This part joins a side pipe to the body of a three-way ball valve and houses one of the ball's seats. Distances run outward from the ball's centre.

- Pipe: G1 1/4 female, mouth at 57 mm, for studs with 20 mm of thread.
- Body: M50 x 1.5 female from 27.5 to 39 mm, then a plain 50.1 mm mouth. Its face at 41 mm is 60 mm wide, with a recess 54 mm wide and 1 mm deep for a 1.2 mm PTFE gasket. Inside 25 mm the body narrows to 41.6 mm.
- Seat: 37.9 mm wide from 21 to 25.5 mm, then a 29.6 mm spigot to 26.9 mm. The 30 x 2 mm O-ring round it needs 1.5 mm of length.
- Another nose, 41 mm wide with a 0.3 mm chamfer, starts at 21 mm, at right angles. Keep 1 mm clear.
- Passage: 25 mm.
- 40 bar, tested at 60. Water, oils, cleaning liquids, -10 to 120 °C.
- Removable by spanner.
- 10,000 a year.

The outside needs flats and the inside a stepped passage, so I cast it in stainless 316 by the lost-wax process. The octagon, 49 mm across flats, stays as cast. Threads and sealing faces get 0.7 mm of stock for machining, and the seat's pocket is cut from the solid.

A 60 mm collar stops on the body's face, metal to metal, so the gasket is always crushed from 1.2 to 1 mm. A plain land 1.5 mm long closes the gasket's recess on the inside, and a 2.5 mm relief behind it lets the thread run out.

The nose is 41 mm wide, which passes the body's 41.6 mm. With a 0.3 mm chamfer its corner stays 1.1 mm from the other nose. That leaves 1.5 mm of wall round the 38 mm seat pocket. The pocket's floor at 27 mm gives the O-ring its 1.5 mm.

The thinnest outer wall is 2.8 mm, between that relief and the pipe thread. At 60 bar it sees 6 x 21 / 2.8 = 45 MPa, against 205 yield.

CAD program (FreeCAD, mm):

```python
"""Side port end."""

import math

import FreeCAD as App
import Part
from FreeCAD import Vector

STOCK = 0.7
MOUTH, LEAD = 0.3, 0.5  # the nose's chamfer, also the width of the pocket's lead-in; and the length of that lead-in
FLOW_D = 25
SEAT_D = 38
SEAT_SEAL_D = 35
POCKET_AT, POCKET_STEP, POCKET_FLOOR = 21, 25.6, 27  # the pockets house the whole seat
NOSE_D = 41
PORT_AT, OCTAGON = 57, 49
PIPE_D = 41.91
PIPE_CORE = 39
PIPE_DEPTH = 21.5
PIPE_MOUTH = 0.6
FUNNEL = (32, 31)  # the cone from the pipe thread down to the bore
SIDE = (60, 41, 3, 50, 29)
RELIEF_W = 2.5
RELIEF_DEPTH = 1.2
LAND_L = 1.5


def turned(*corners):
    """A solid of revolution about Z through (diameter, z)."""
    points = [Vector(d / 2, 0, z) for d, z in corners]
    section = Part.Face(Part.makePolygon(points + points[:1]))
    return section.revolve(Vector(0, 0, 0), Vector(0, 0, 1), 360)


POCKET = [(SEAT_D + 2 * MOUTH, POCKET_AT), (SEAT_D, POCKET_AT + LEAD), (SEAT_D, POCKET_STEP), (SEAT_SEAL_D, POCKET_STEP), (SEAT_SEAL_D, POCKET_FLOOR)]
PORT_POCKET = [*POCKET, (FLOW_D, POCKET_FLOOR), (FLOW_D, FUNNEL[1])]

outside, face, collar, thread, inner = SIDE
top = face + collar
relief_d = thread - 2 * RELIEF_DEPTH
relief_top = face - LAND_L
relief_bottom = relief_top - RELIEF_W

# Spigot and collar
spigot = turned((0, POCKET_AT), (NOSE_D - 2 * MOUTH, POCKET_AT), (NOSE_D, POCKET_AT + MOUTH), (NOSE_D, inner),
                (thread - 2, inner), (thread, inner + 1),
                (thread, relief_bottom), (relief_d, relief_bottom), (relief_d, relief_top), (thread, relief_top),
                (thread, face), (outside, face), (outside, top), (0, top))
rim = [e for e in spigot.Edges if e.BoundBox.ZMin > top - 0.01 and e.BoundBox.XLength > outside - 0.1]
spigot = spigot.makeFillet(1.8, rim)

# Octagon, with its corners turned off at the mouth
corner_r = OCTAGON / 2 / math.cos(math.pi / 8)
points = [Vector(corner_r * math.cos(i * math.pi / 4), corner_r * math.sin(i * math.pi / 4), top) for i in range(8)]
flats = Part.Face(Part.makePolygon(points + points[:1])).extrude(Vector(0, 0, PORT_AT - top))
flats = flats.makeFillet(1.5, [e for e in flats.Edges if e.BoundBox.ZLength > 1])
mouth = PORT_AT + STOCK
flats = flats.common(turned((0, face), (OCTAGON + 8, face), (OCTAGON + 8, PORT_AT - 2.5), (OCTAGON - 3, mouth), (0, mouth)))

port = spigot.fuse(flats).removeSplitter()
foot = [e for e in port.Edges if abs(e.CenterOfMass.z - top) < 0.01 and e.Length < OCTAGON]
port = port.makeFillet(1, foot)

# Seat pocket, bore and pipe thread
port = port.cut(turned((0, POCKET_AT), *PORT_POCKET, (PIPE_CORE, FUNNEL[0]), (PIPE_CORE, PORT_AT - PIPE_DEPTH), (PIPE_D, PORT_AT - PIPE_DEPTH),
                       (PIPE_D, PORT_AT - PIPE_MOUTH), (PIPE_D + 2 * PIPE_MOUTH, PORT_AT), (0, PORT_AT)))

result = port
Part.show(result)
```
